Two hot lamps stand in a ventilated housing, and their light must not shine straight out through the fan. Please design the screen between them. It also carries the thermostat that switches the lamps off at 90 °C.

Positions are (x, y) in millimetres; z is from the optical bench.

- Light centres: (-82,337) and (-81,287), both z=55. The first lamp's flange reaches y=361.
- Fan opening: 76.4 across, centred at x=-110, z=48, in the wall at y=408.
- Housing inside: x=-181 to -38, y up to 407, roof z=99.
- Bench threads: M3 at (-150,378) and (-110,378).
- Thermostat: 17 mm disc, flange holes 24 apart for M3, terminals reaching 20 mm from its seat. It should sit close to the first lamp.

The fan's ring is 3,620 mm², so leave the air at least that much. We build 1,200 instruments a year with one each.

This is a plate with a foot: 1.5 mm aluminium, laser cut and bent once. Aluminium carries the lamps' heat to the thermostat, and black anodising swallows their light.

The plate stands at y=368, behind the first lamp's flange. The further lamp decides its height. A ray from z=55 over an edge at 80 meets the fan's wall at 55 + 25 x 121 / 81 = 92 mm, above the opening's top at 86. The right edge at x=-70 throws its shadow to about x=-65, past the opening's edge at -72.

Air passes over the top, through 19 mm, and round the right, through 32 mm. Together that is about 5,300 mm², more than the fan's ring.

The thermostat's two holes centre on x=-90, z=55, level with the light and 8 mm to the side of the first lamp's centre. The 13 mm foot turns toward the fan, where its two screws can be reached.

The part in CadQuery (millimetres):

```python
"""Lamp shade. It keeps the lamps from shining through the fan, and carries their thermal cut-out."""

import cadquery as cq

SHEET = 1.5
BEAM = 55
SHADE_X, SHADE_Y, SHADE_H, CUTOUT_SCREWS = (-179, -70), 368, 80, [(0, -12), (0, 12)]

SHADE_SCREWS = [(x, SHADE_Y + 10) for x in (-150, -110)]

shade = (
    cq.Workplane("YZ", origin=(SHADE_X[0], SHADE_Y, 0))
    .moveTo(0, SHADE_H)
    .lineTo(0, 2 * SHEET)
    .tangentArcPoint((2 * SHEET, -2 * SHEET))
    .lineTo(2 * SHEET + 13, 0)
    .lineTo(2 * SHEET + 13, SHEET)
    .lineTo(2 * SHEET, SHEET)
    .tangentArcPoint((-SHEET, SHEET))
    .lineTo(SHEET, SHADE_H)
    .close()
    .extrude(SHADE_X[1] - SHADE_X[0])
)

shade = (
    shade.copyWorkplane(cq.Workplane("XY"))
    .pushPoints(SHADE_SCREWS)
    .circle(3.4 / 2)
    .cutBlind(SHEET)
)

shade = (
    shade.copyWorkplane(cq.Workplane("XZ", origin=(-90, SHADE_Y, BEAM)))
    .pushPoints(CUTOUT_SCREWS)
    .circle(3.4 / 2)
    .cutBlind(-SHEET)
)

result = shade
```
